Between the deck and the skirts of an eight-sided robot, one piece must close the shoulder and tie both to the frame. Measure from the robot's centre and the floor; the front faces −y.

The deck is 362 mm across its flats, with its underside at 188 mm and M5 screws at (±81, ±164) and (±149, 0). Two more M5 screws hold the tray's rests on it from below, at (154, ±93); their heads, 9.5 mm wide and 2.75 mm high, hang under the deck. Four posts end at 186.5 mm, at (±148, ±133), with M5 threads; the deck has 14 mm holes there for the screws' heads. The skirts' inner faces are 453 mm apart across the main flats and 537 across the corner flats; their top is at 143 mm. Their M5 screws sit at 132 mm: at ±81 on front and rear, ±91 on the sides, and mid-face on the corners.

Two tray arms swing through deck slots 34 mm wide, centred at y = ±102.5, from x = −40 out to the left edge. When upright, each needs 30 mm of finger room on its outer side, at x = −155. Each side carries a 180 x 20 mm light bar on two M3 studs, 192 mm apart, and the front an M12 antenna. We need 200 a year.

The deck's edge and the skirts' top are about 45 mm apart both across and down, so the shoulder becomes eight facets at 45 degrees. I cut it from one sheet of 1.5 mm 5052 aluminium by laser, fold it, weld and grind the mitres, and powder coat it.

A flat ring lies under the deck and on the posts, with 12 mm holes round the heads of the rests' screws. Each facet ends in an upright lip inside the skirt, reaching down to 122 mm, 21 mm below the skirt's top. The ring's middle is open, 278 mm across, for access to what lies below.

Deck and skirt screws go into clinch nuts in 6.4 mm holes, since their backs are out of reach once the body is closed. The arm slots run through the left bend and 8 mm down the slope; ending them at the bend would leave only about 26 mm for a finger. The side facets have windows for the light bars, with a stud hole at each end, and the front one a 12.2 mm antenna hole.

The model, in CadQuery:

```python
"""Band. A flat ring under the deck, eight sloping facets, and a lip on each inside the skirt. z = 0 is the ring's underside, 186.5 above the floor."""

from math import cos, radians, sqrt, tan
import cadquery as cq

HALF, CORNER = 228, 74
SKIN = 1.5
SKIN_BEND = 1.5
SEAM = 0.2
BAND_LOW = 122
DECK_TOP = 190
DECK_T = 2
BAND_INSET, BAND_SLOPE, BAND_WINDOW_INSET = 45.5, 45, 89
SLOT_Y, SLOT_W, SLOT_END = 102.5, 34, -40
BAND_NOTCH = 8  # the slots run on down the band's slope, which leaves 30 for a finger behind each arm at full tilt
SKIRT_SCREW_Z = 132
SKIRT_SCREWS = [(-81, 81), (0,), (-91, 91), (0,)] * 2  # along each of the eight faces, from the front
DECK_SCREWS = [(x, y) for x in (-81, 81) for y in (-164, 164)] + [(-149, 0), (149, 0)]
POSTS = [(x, y) for x in (-148, 148) for y in (-133, 133)]
RESTS = [(154, -93), (154, 93)]
BAND_Z = DECK_TOP - DECK_T - SKIN
CLEAR = {3: 3.4, 4: 4.5, 5: 5.5}
CLINCH_HOLE = 6.4
LIGHT = (180, 20)
LIGHT_STUD = 96


def octagon(inset):
    half = HALF - inset
    side = side_half(0, inset)
    return [(half, -side), (half, side), (side, half), (-side, half), (-half, side), (-half, -side), (-side, -half), (side, -half)]


def side_half(k, inset=0):
    """Half the length of the body's k-th face, counted from the front."""
    return (CORNER / sqrt(2) if k % 2 else HALF - CORNER) - inset * tan(radians(22.5))


def side_reach(k):
    return (2 * HALF - CORNER) / sqrt(2) if k % 2 else HALF


def holes(d, places, location=cq.Location((0, 0, 0)), deep=10):
    """Cutters for holes through the sheet that lies at that location."""
    pins = cq.Workplane("XY", origin=(0, 0, -0.5)).pushPoints(places).circle(d / 2).extrude(deep + 1)
    return pins.val().moved(location)


def flange(root, thick, radius, angle, half, sheet):
    """Folds a flange from an edge, up if the angle is positive; gives the flange and its location."""
    centre = thick + radius if angle > 0 else -radius
    bend = (
        cq.Workplane("XZ")
        .rect(2 * half, thick, centered=(True, False))
        .revolve(abs(angle), (0, centre), (1 if angle > 0 else -1, centre))
    )
    fold = cq.Location((0, 0, centre)) * cq.Location((0, 0, 0), (1, 0, 0), angle) * cq.Location((0, 0, -centre))
    return bend.union(sheet.val().moved(fold)).val().moved(root), root * fold


def tab(half, length, r):
    return (
        cq.Workplane("XY")
        .rect(2 * half, length, centered=(True, False))
        .extrude(SKIN)
        .edges("|Z and >Y")
        .fillet(r)
    )


setback = (SKIN + SKIN_BEND) * tan(radians(BAND_SLOPE / 2))
inset = BAND_INSET + setback
slope = (BAND_INSET - SKIN) / cos(radians(BAND_SLOPE)) - 2 * setback
lip_top = BAND_Z + SKIN - (BAND_INSET - SKIN) * tan(radians(BAND_SLOPE)) - setback

window = cq.Workplane("XY").polyline(octagon(BAND_WINDOW_INSET)).close().extrude(SKIN).edges("|Z").fillet(10)
slots = (
    cq.Workplane("XY")
    .pushPoints([(SLOT_END - HALF / 2, -SLOT_Y), (SLOT_END - HALF / 2, SLOT_Y)])
    .rect(HALF, SLOT_W)
    .extrude(SKIN)
)
part = (
    cq.Workplane("XY")
    .polyline(octagon(inset))
    .close()
    .extrude(SKIN)
    .cut(window)
    .cut(slots)
    .cut(holes(CLINCH_HOLE, DECK_SCREWS))
    .cut(holes(CLEAR[5], POSTS))
    .cut(holes(12, RESTS))
)

for k in range(8):
    top, low = side_half(k, inset) - SEAM, side_half(k, 2 * SKIN + SKIN_BEND * (1 - cos(radians(BAND_SLOPE)))) - SEAM
    root = cq.Location((0, 0, 0), (0, 0, 1), 45 * k + 180) * cq.Location((0, side_reach(k) - inset, 0))
    sheet = cq.Workplane("XY").polyline([(-top, 0), (top, 0), (low, slope), (-low, slope)]).close().extrude(SKIN)
    folded, facet = flange(root, SKIN, SKIN_BEND, -BAND_SLOPE, top, sheet)
    part = part.union(folded)
    folded, lip = flange(
        facet * cq.Location((0, slope, 0)), SKIN, SKIN_BEND, BAND_SLOPE - 90, low, tab(low, lip_top - BAND_LOW, 3)
    )
    part = part.union(folded)
    part = part.cut(holes(CLINCH_HOLE, [(x, lip_top - SKIRT_SCREW_Z) for x in SKIRT_SCREWS[k]], lip, SKIN))
    if k == 0:
        part = part.cut(holes(12.2, [(0, slope / 2)], facet, SKIN))
    if k in (2, 6):
        light = cq.Workplane("XY").rect(LIGHT[0] + 1, LIGHT[1] + 0.6).extrude(SKIN).edges("|Z").fillet(1)
        part = part.cut(light.val().moved(facet * cq.Location((0, slope / 2, 0))))
        part = part.cut(holes(3, [(-LIGHT_STUD, slope / 2), (LIGHT_STUD, slope / 2)], facet, SKIN))
    if k == 6:
        notches = (
            cq.Workplane("XY", origin=(0, 0, -2 * SKIN))
            .pushPoints([(-SLOT_Y, 0), (SLOT_Y, 0)])
            .rect(SLOT_W, 2 * BAND_NOTCH)
            .extrude(4 * SKIN)
            .edges("|Z")
            .fillet(3)
        )
        part = part.cut(notches.val().moved(facet))

result = part
```
